The elastic gear of a 100:1 strain wave reducer: sprung oval at its open end, it carries torque to a round output flange. z counts from the mounting face.

- Flexible bearing: 80 outside, z = -2 to 10; lifts the rim 0.5 at z = 4, twice per input turn, at 3,000 rpm for 8,000 hours.
- Internal gear: 202 teeth, module 0.4, 20°, shift 3.24, tips 82.7, roots 84, z = -3 to 12. This gear has 200 and slides in while round.
- Output flange: face at z = 40, dished rim at z = 38.5 outside 71.
- Clamp ring: face at z = 36, bearing out to 51 across, spigot 25.98.
- Eight M8 on 40 from 22.5°; four 5 mm dowels on 34 from 0°.
- Housing bore 86 round the closed end.
- Torque 333 N m often, 550 N m rarely.
- 3,000 a year.

Billions of bends call for thin, tough steel. A forging of remelted chromium-molybdenum steel, 42CrMo4, is brought to 40 HRC while still thick, then turned thin and hobbed on a plug in its 80 bore. No later heat can warp it.

The wall is 0.45. The diaphragm is 0.6, and a 1.5 fillet leads it into the boss; beyond that, at radius 27.5, 333 N m gives 117 MPa of shear.

Tips of 82.6 clear the internal gear by 0.05 a side while the cup is round. Bent, it cones: the teeth lift about 0.6 at the mouth and 0.4 at the inner end. So the hob's shift grows from 2.66 at the mouth to 3.02 at z = 7, to lay the teeth along the housing's, then falls to 2.85 so that the inner tips enter clear.

The 52 boss is 4 thick and takes the screws, dowels and centring bore.

CAD program (build123d, mm):

```python
"""Flexspline. The cup: toothed rim, wall, diaphragm and boss."""

import math
from build123d import *

LEAD_IN = 0.3
MODULE, PRESSURE_ANGLE = 0.4, 20
CUP_TEETH = 200
MOUTH_SHIFT, CROWN_SHIFT, TAIL_SHIFT, CROWN_Z = 2.66, 3.02, 2.85, 7
CUP_TIP_D, CUP_TAIL_D = 82.6, 82.3  # the tips fall from the crown to the inner end
OUTPUT_BORE = 26
CUP_SCREW_PCD = 40
CUP_SCREW_COUNT = 8
DOWEL_PCD = 34
DOWEL_COUNT = 4
DOWEL_D = 5
CUP_BORE, CUP_WALL, CUP_CORNER_R = 80, 0.45, 2
RIM_Z, RIM_D, RIM_TAPER, RIM_LEAD = -2.5, 81.6, 0.5, 0.2
BAND_Z, BAND_TAPER = 11.5, 2.5
CROWN = ((RIM_Z, MOUTH_SHIFT), (CROWN_Z, CROWN_SHIFT), (BAND_Z + BAND_TAPER, TAIL_SHIFT))
FLOOR_Z, DIAPHRAGM_T = 36, 0.6
BOSS_D, BOSS_Z, BOSS_FILLET = 52, 40, 1.5
CUP_HOLE_D = 8.4


def half_section(corners):
    """Half the section of a turned piece, from corners (diameter, z). A third size breaks the corner: a chamfer, or a radius if negative."""
    with BuildSketch(Plane.XZ) as section:
        Polygon(*[(d / 2, z) for d, z, *_ in corners], align=None)
        for d, z, size in sorted((corner for corner in corners if len(corner) == 3), key=lambda corner: corner[2]):
            corner = section.vertices().sort_by_distance((d / 2, z, 0))[0]
            chamfer(corner, size) if size > 0 else fillet(corner, -size)
    return section.sketch


def polar(r, angle):
    return r * math.cos(math.radians(angle)), r * math.sin(math.radians(angle))


def flank(teeth, shift, d):
    """Degrees from the middle of an outer tooth, or of an inner gap, to its involute flank at diameter d."""
    rack = math.radians(PRESSURE_ANGLE)
    roll = math.acos(MODULE * teeth * math.cos(rack) / d)
    return math.degrees((math.pi / 2 + 2 * shift * math.tan(rack)) / teeth + math.tan(rack) - rack - math.tan(roll) + roll)


def cup_gap(shift):
    """The gap after the cup's first tooth, as the hob cuts it at this shift."""
    root_d, top_d, pitch = MODULE * (CUP_TEETH + 2 * shift - 2.5), CUP_TIP_D + MODULE, 360 / CUP_TEETH
    sizes = root_d, (root_d + top_d) / 2, top_d
    side = [polar(d / 2, flank(CUP_TEETH, shift, d)) for d in sizes]
    other = [polar(d / 2, pitch - flank(CUP_TEETH, shift, d)) for d in sizes]
    with BuildSketch() as gap:
        with BuildLine():
            ThreePointArc(*side)
            Line(side[-1], other[-1])
            ThreePointArc(*reversed(other))
            Line(other[0], side[0])  # the hob's tip rounds both corners
        make_face()
    return gap.sketch


# Drawn round, as it is made; in the unit the flexible bearing holds its rim oval by 0.5 a side
wall_d, back = CUP_BORE + 2 * CUP_WALL, FLOOR_Z + DIAPHRAGM_T
with BuildPart() as gap:
    loft([Pos(0, 0, z) * cup_gap(shift) for z, shift in CROWN], ruled=True)
with BuildPart() as cup:
    revolve(half_section([
        (CUP_BORE, RIM_Z, RIM_LEAD), (RIM_D, RIM_Z), (CUP_TIP_D, RIM_Z + RIM_TAPER), (CUP_TIP_D, CROWN_Z), (CUP_TAIL_D, BAND_Z),
        (wall_d, BAND_Z + BAND_TAPER), (wall_d, back, -CUP_CORNER_R - CUP_WALL), (BOSS_D, back, -BOSS_FILLET), (BOSS_D, BOSS_Z, LEAD_IN),
        (OUTPUT_BORE, BOSS_Z, LEAD_IN), (OUTPUT_BORE, FLOOR_Z, LEAD_IN), (CUP_BORE, FLOOR_Z, -CUP_CORNER_R)]), Axis.Z)
    with PolarLocations(0, CUP_TEETH):
        add(gap.part, mode=Mode.SUBTRACT)
    with Locations((0, 0, BOSS_Z)):
        with PolarLocations(CUP_SCREW_PCD / 2, CUP_SCREW_COUNT, 180 / CUP_SCREW_COUNT):
            Hole(CUP_HOLE_D / 2)
        with PolarLocations(DOWEL_PCD / 2, DOWEL_COUNT):
            CounterSinkHole(DOWEL_D / 2, DOWEL_D / 2 + LEAD_IN, counter_sink_angle=90)

result = cup.part
```
